This leaf folds out from under a webcam's base to press on the back of a monitor; folded, it is the camera's foot. Positions are from the tripod axis, heights from the desk.

- Base above it: underside at 4.4 mm, outline 48.4 × 46.3 mm with bowed sides and 13 mm corners. The leaf should look like part of it.
- In front, a rubber lip ends 15.9 mm from the axis. Its rubber runs on under the base to 9.4 mm from the axis, 17 mm to each side, with its face 4.25 mm high.
- Hinges: axis 20.9 mm behind, 2.2 high; knuckles 3.6 across, from 3 to 10.5 mm on each side. Their blades, 7.5 to 10.5 mm to each side and 1.8 to 3.4 high, run forward to 7 mm behind the axis. M1.6 threads sit 9 mm to each side, 9 and 12.5 mm behind.
- A threaded tripod bush, 8 mm across with a 9.8 mm flange, sits on the axis and pulls down with 400 N.
- Rubber faces above and below; only rubber may touch the monitor.
- Fingers must be able to open it. Hinge friction totals 100 mN m.
- 200,000 a year.

With only 4.4 mm of height for a lever that also clamps a tripod screw, stiffness per millimetre decides the material: PBT with 30% glass, moulded round the tripod bush.

The leaf is 4 mm thick and follows the base's outline 0.15 mm inside it. It stops 0.2 mm short of the lip and of the base's underside. Where the lip's rubber runs under the base only 0.05 mm is left, so there rubber may lightly touch rubber. A solid plate this thick would sink as it cools, so cells are cored from above, down to a floor 1.1 mm thick over the foot pad, between ribs 0.9 to 1 mm thick. Two of the ribs run forward in line with the hinge blades. A solid ring round the bush takes the flange's pull.

The cells under the grip pad end 17.4 mm behind the axis. Left solid, the corners beside the hinges and the tongue between them would be 4 mm thick and sink, so each has a cell of its own from above, down to 1.5 mm high, with walls of about 1.4 mm. The pad doesn't cover these three, but they show only with the leaf open.

Upright walls would drag as the leaf leaves the mould, so the cells, the hinges' pockets and the leaf's sides have 1° of draft, which adds only 0.05 mm to each side of a rib's root. The grip pad's shallow seat and the short screw holes stay upright.

The blades lie in pockets, and their screws enter from below with sunk heads. Scoops about 0.65 mm deep at the front corners give fingers a hold. Round the tip the rim lies 0.3 mm under the rubber's surface, so the plastic stays off the monitor. A shallow recess underneath locates the foot pad.

The model, in build123d:

```python
"""Clip leaf."""

import functools
import math
from build123d import *

ADD, CUT, KEEP = Mode.ADD, Mode.SUBTRACT, Mode.INTERSECT
FAR = 40  # beyond every piece
DRAFT = 1.0
SHORT_SCREW, MID_SCREW, LONG_SCREW = [(1.6, length, 2.8, 0.5) for length in (2.5, 3.5, 6)]  # M1.6
CLEAR_D = 1.8
BASE = (24.2, 23.15, 90, 13)  # at the rim: half width, half depth, radius of the sides, radius of the corners
LIP_Z = 0.2
RIM_Z = 4.4
SEAM = 0.08
RIB_T = 0.9
HINGE_Y, HINGE_Z = 20.9, 2.2
LEAF_TOP, LEAF_INSET, LEAF_ROUND, LEAF_TIP, TIP_ROUND = 4.2, 0.15, 2.4, -15.7, (2.0, 1.0)
SCOOP_Y, SCOOP_Z, SCOOP_DEPTH = -3.6, 2.2, 0.65
GRIP_T, GRIP_INSET, GRIP_REAR, GRIP_NOSE_Z, GRIP_PROUD = 0.8, 1.3, 18.2, 1.5, 0.3
LEAF_FLOOR, LEAF_HEAD_Z, CELL_WALL = 1.5, 0.9, 1.4
FOOT_T, FOOT_INSET, FOOT_Y = 0.4, 3.2, (-14.3, 14.8)
TRIPOD_Y = 0
INSERT_D = 8
INSERT_FLANGE = (9.8, 0.8)
KNUCKLE_D = 3.6
BARREL_X = (3.0, 7.5)
HUB_END = 10.5
BLADE_Z, BLADE_END, BLADE_SCREW_AT = (1.8, 3.4), 7, [(9, 9), (9, 12.5)]


def tan(degrees):
    return math.tan(math.radians(degrees))


def both_sides(points):
    return [(side * x, y) for side in (-1, 1) for x, y in points]


def pillow_arcs(size, inset=0.0):
    """A square with bowed sides and round corners, as eight tangent arcs of three points."""
    a, b, side, corner = (v - inset for v in size)
    c1, c2 = Vector(a - side, 0), Vector(0, b - side)
    along = (c2 - c1).normalized()
    centre = (c1 + c2) / 2 + Vector(-along.Y, along.X) * math.sqrt((side - corner) ** 2 - (c2 - c1).length ** 2 / 4)
    s, t = (centre + (centre - c).normalized() * corner for c in (c1, c2))
    k = centre + ((s + t) / 2 - centre).normalized() * corner
    half = [(Vector(s.X, -s.Y), Vector(a, 0), s), (s, k, t), (t, Vector(0, b), Vector(-t.X, t.Y)), [Vector(-p.X, p.Y) for p in (t, k, s)]]
    return half + [[-p for p in arc] for arc in half]


def pillow(size, inset=0.0, z=0.0):
    return Pos(0, 0, z) * Face(Wire([Edge.make_three_point_arc(*arc) for arc in pillow_arcs(size, inset)]))


def polygon(points, plane=Plane.XY):
    """A face through (u, v) or (u, v, corner radius)."""
    face = Face(Wire.make_polygon([p[:2] for p in points]))
    for p in points:
        if len(p) == 3:
            face = face.fillet_2d(p[2], [min(face.vertices(), key=lambda v: math.dist((v.X, v.Y), p[:2]))])
    return plane * face


def oblong(x0, x1, y0, y1, r=0.0, plane=Plane.XY):
    return polygon([(x, y, r) if r else (x, y) for x, y in ((x0, y0), (x1, y0), (x1, y1), (x0, y1))], plane)


def rib(x0, x1, y0, y1, root, tip, r=0.0, draft=DRAFT, mode=ADD, plane=Plane.XY):
    """A drafted rib or pocket, with the given sizes at its tip."""
    g = abs(tip - root) * tan(draft)
    loft([oblong(x0 - g, x1 + g, y0 - g, y1 + g, r and r + g, plane.offset(root)), oblong(x0, x1, y0, y1, r, plane.offset(tip))], ruled=True, mode=mode)


def block(x0, x1, y0, y1, z0, z1, mode=ADD):
    with Locations(((x0 + x1) / 2, (y0 + y1) / 2, (z0 + z1) / 2)):
        Box(abs(x1 - x0), abs(y1 - y0), abs(z1 - z0), mode=mode)


def pegs(points, d, root, tip, draft=0.0, mode=ADD, plane=Plane.XY):
    """Round bosses or holes from root to tip along the plane's normal: d across at the tip, wider at the root by the draft."""
    wide = d / 2 + abs(tip - root) * tan(draft)
    for x, y in points:
        at = Plane(plane.from_local_coords((x, y, root)), plane.x_dir, plane.z_dir * math.copysign(1, tip - root))
        add(Solid.make_cone(wide, d / 2, abs(tip - root), at) if draft else Solid.make_cylinder(d / 2, abs(tip - root), at), mode=mode)


def holes(points, d, z0, z1, plane=Plane.XY):
    pegs(points, d, z0, z1, mode=CUT, plane=plane)


def slab(size, inset, z0, z1, draft=0.0, mode=ADD):
    """A pillow from z0 to z1 that narrows by the draft."""
    if draft:
        loft([pillow(size, inset, z0), pillow(size, inset + abs(z1 - z0) * tan(draft), z1)], ruled=True, mode=mode)
    else:
        extrude(pillow(size, inset, z0), z1 - z0, dir=(0, 0, 1), mode=mode)


def across(points, half, mode=ADD):
    """A side profile (y, z), drawn out to both sides."""
    extrude(polygon(points, Plane.YZ.offset(-half)), 2 * half, dir=(1, 0, 0), mode=mode)


@functools.cache
def leaf_body():
    """The outside of the leaf and its grip pad together."""
    knuckle = LEAF_TOP - HINGE_Z
    with BuildPart() as scoop:
        across([(-FAR, SCOOP_Z), (SCOOP_Y, SCOOP_Z, 1.8), (SCOOP_Y, FAR), (-FAR, FAR)], FAR)
        loft([pillow(BASE, LEAF_INSET - SCOOP_DEPTH / 4 + 0.05, SCOOP_Z - 0.5), pillow(BASE, LEAF_INSET + SCOOP_DEPTH * 1.25, LEAF_TOP + 0.5)], ruled=True, mode=CUT)
        block(-FAR, FAR, -FAR, FAR, LEAF_TOP + 0.4, 2 * FAR, CUT)
    with BuildPart() as body:
        slab(BASE, LEAF_INSET, LEAF_TOP + 0.2, LIP_Z, DRAFT)  # widest at the top, where the mould parts
        fillet(body.edges().group_by(Axis.Z)[0], LEAF_ROUND)
        with BuildSketch(Plane.YZ):
            add(polygon([(LEAF_TIP, LIP_Z - 0.1, TIP_ROUND[1]), (HINGE_Y, LIP_Z - 0.1), (HINGE_Y, LEAF_TOP), (LEAF_TIP, LEAF_TOP, TIP_ROUND[0])]))
            with Locations((HINGE_Y, HINGE_Z)):
                Circle(knuckle)
        extrude(amount=FAR, both=True, mode=KEEP)
        add(scoop.part, mode=CUT)
    return body.part


GRIP_Z = LEAF_TOP - GRIP_T
GRIP_BED = [(-FAR, GRIP_NOSE_Z), (LEAF_TIP + GRIP_T, GRIP_NOSE_Z), (LEAF_TIP + GRIP_T, GRIP_Z, TIP_ROUND[0] - GRIP_T), (GRIP_REAR, GRIP_Z), (GRIP_REAR, FAR), (-FAR, FAR)]


@functools.cache
def grip_room(play=0.0):
    with BuildPart() as room:
        across(GRIP_BED, FAR)
        slab(BASE, GRIP_INSET - play, 0, RIM_Z + 1, mode=KEEP)
    return room.part


def foot_outline(play=0.0):
    with BuildSketch() as foot:
        add(pillow(BASE, FOOT_INSET - play))
        add(oblong(-FAR, FAR, FOOT_Y[0] - play, FOOT_Y[1] + play), mode=KEEP)
        fillet([v for v in foot.vertices() if abs(v.Y) > 14], 2 + play)
    return foot.sketch


blade_x = (BARREL_X[1] + HUB_END) / 2
# Cored-out cells between ribs, under the grip pad
with BuildPart() as cells:
    slab(BASE, GRIP_INSET + 1.0, RIM_Z, LEAF_FLOOR, DRAFT)
    rib(-FAR, FAR, LEAF_TIP + 2.6, GRIP_REAR - 0.8, RIM_Z, LEAF_FLOOR, mode=KEEP)
    pegs([(0, TRIPOD_Y)], INSERT_FLANGE[0] + 2.4, LEAF_FLOOR, RIM_Z, DRAFT, CUT)
    rib(-FAR, FAR, -RIB_T / 2, RIB_T / 2, LEAF_FLOOR, RIM_Z, mode=CUT)
    rib(-RIB_T / 2, RIB_T / 2, -FAR, FAR, LEAF_FLOOR, RIM_Z, mode=CUT)
    for x in (-blade_x, blade_x):
        rib(x - RIB_T / 2, x + RIB_T / 2, -FAR, FAR, LEAF_FLOOR, RIM_Z, mode=CUT)
        rib(x - 2.6, x + 2.6, BLADE_END - 1.2, FAR, LEAF_FLOOR, RIM_Z, mode=CUT)
# Cells behind the grip pad: in the tongue between the hinges and in the corners beside them
with BuildPart() as rear_cells:
    slab(BASE, LEAF_INSET + CELL_WALL, RIM_Z, LEAF_FLOOR, DRAFT)
    rib(-FAR, FAR, GRIP_REAR - 0.8 + CELL_WALL, HINGE_Y + 0.5, RIM_Z, LEAF_FLOOR, mode=KEEP)
    for side in (-1, 1):
        rib(*sorted((side * (BARREL_X[0] - 0.2 - CELL_WALL), side * (HUB_END + 0.2 + CELL_WALL))), 0, FAR, LEAF_FLOOR, RIM_Z, mode=CUT)
with BuildPart() as leaf:
    add(leaf_body())
    add(grip_room(SEAM), mode=CUT)
    # Round the tip the rim lies under the rubber, which alone touches the monitor
    nose, rim = LEAF_TIP + GRIP_PROUD, LEAF_TOP - GRIP_PROUD
    across([(-FAR, GRIP_NOSE_Z), (nose, GRIP_NOSE_Z), (nose, rim, TIP_ROUND[0] - GRIP_PROUD), (SCOOP_Y - 2, rim), (SCOOP_Y + 2, LEAF_TOP + GRIP_PROUD), (-FAR, FAR)], FAR, CUT)
    add(cells.part, mode=CUT)
    add(rear_cells.part, mode=CUT)
    # Room for the hinges and their screws
    for side in (-1, 1):
        rib(*sorted((side * (BARREL_X[0] - 0.2), side * (HUB_END + 0.2))), HINGE_Y - KNUCKLE_D / 2 - 0.3, FAR, RIM_Z, LIP_Z - 1, mode=CUT)
        rib(*sorted((side * (BARREL_X[1] - 0.1), side * (HUB_END + 0.1))), BLADE_END - 0.1, FAR, RIM_Z, BLADE_Z[0], mode=CUT)
    holes(both_sides(BLADE_SCREW_AT), CLEAR_D, 0, RIM_Z)
    holes(both_sides(BLADE_SCREW_AT), SHORT_SCREW[2] + 0.2, 0, LEAF_HEAD_Z)
    holes([(0, TRIPOD_Y)], INSERT_D, 0, RIM_Z)
    holes([(0, TRIPOD_Y)], INSERT_FLANGE[0], GRIP_Z - INSERT_FLANGE[1], RIM_Z)
    extrude(foot_outline(0.1), FOOT_T, dir=(0, 0, 1), mode=CUT)

result = leaf.part
```
